- Gives a gauge's pointer something to rest on at zero.
- Datum: pointer axis at (0, 0) on the front face of a black dial; angles anticlockwise from +x.
- Fixing point: an M2 screw at (-14.5, -36) with a 4 mm head.
- Contact: at radius 37, with the pointer's centreline at 221°. The pointer is 0.96 mm wide there and arrives anticlockwise.
- Heights: the pointer's underside is 1.4 mm above the dial and the pointer is 0.4 mm thick. The window is 5.4 mm above the dial.
- Scale marks begin at 221° and run clockwise; do not cover them.
- Resting force: below 0.001 N. The pointer can return quickly, but glycerine slows it.
- 20,000 a year.

With almost no force to carry, a bent wire is enough, and it hides little of the dial. It is 0.4 mm spring steel 301, blackened to vanish against the black face.

One end is a half-round eye, 2.2 mm inside and 3 mm outside. It fits round the M2 screw and lies fully under the 4 mm head. From there the wire runs along the dial in a dog-leg and turns up into a plain post.

The post's centre is 0.68 mm from the pointer's centreline, half the pointer's width plus half the wire. It stands on the anticlockwise side, so the zero marks stay visible. It rises 2.6 mm above the dial. That is 0.8 mm past the pointer's top, so the pointer cannot ride over it, and 2.8 mm short of the window. The bends have a radius of 0.8 mm, twice the wire's diameter.

The part in build123d (millimetres):

```python
"""Stop wire. The origin is on the screw's axis, level with the wire's centreline, 0.2 mm above the dial's face."""

from math import cos, radians, sin
from build123d import *

CASE_T = 0.6
RECESS = 3
BLOCK_H = 26
STEM_Z = CASE_T + RECESS + BLOCK_H / 2
DIAL_Z = STEM_Z + BLOCK_H / 2
DIAL_T = 0.8
REST_A = 221
REACH = 38
POINT_W = 0.9
ROOT_W = 3.2
POINTER_Z = 31.8
STOP_SCREW = Vector(-14.5, -36)
WIRE_D, WIRE_EYE_R, WIRE_A, WIRE_LEG, STOP_R = 0.4, 1.3, 193, 7.5, 37  # the stop ends in a plain post
FACE_Z = DIAL_Z + DIAL_T


def polar(r, angle):
    return Vector(r * cos(radians(angle)), r * sin(radians(angle)))


STOP_POST = polar(STOP_R, REST_A) + polar((ROOT_W + (POINT_W - ROOT_W) * STOP_R / REACH + WIRE_D) / 2, REST_A + 90) - STOP_SCREW


def wire_path():
    """An eye round the screw, a dog-leg along the dial, and a post that the pointer rests on."""
    with BuildLine() as path:
        eye = CenterArc((0, 0), WIRE_EYE_R, WIRE_A + 90, 180)
        FilletPolyline(eye @ 1, eye @ 1 + polar(WIRE_LEG, WIRE_A), STOP_POST,
                       STOP_POST + (0, 0, POINTER_Z - FACE_Z + 1), radius=2 * WIRE_D)
    return path.wire()


path = wire_path()
with BuildPart() as wire:
    with BuildSketch(Plane(path @ 0, z_dir=path % 0)):
        Circle(WIRE_D / 2)
    sweep(path=path)

result = wire.part
```
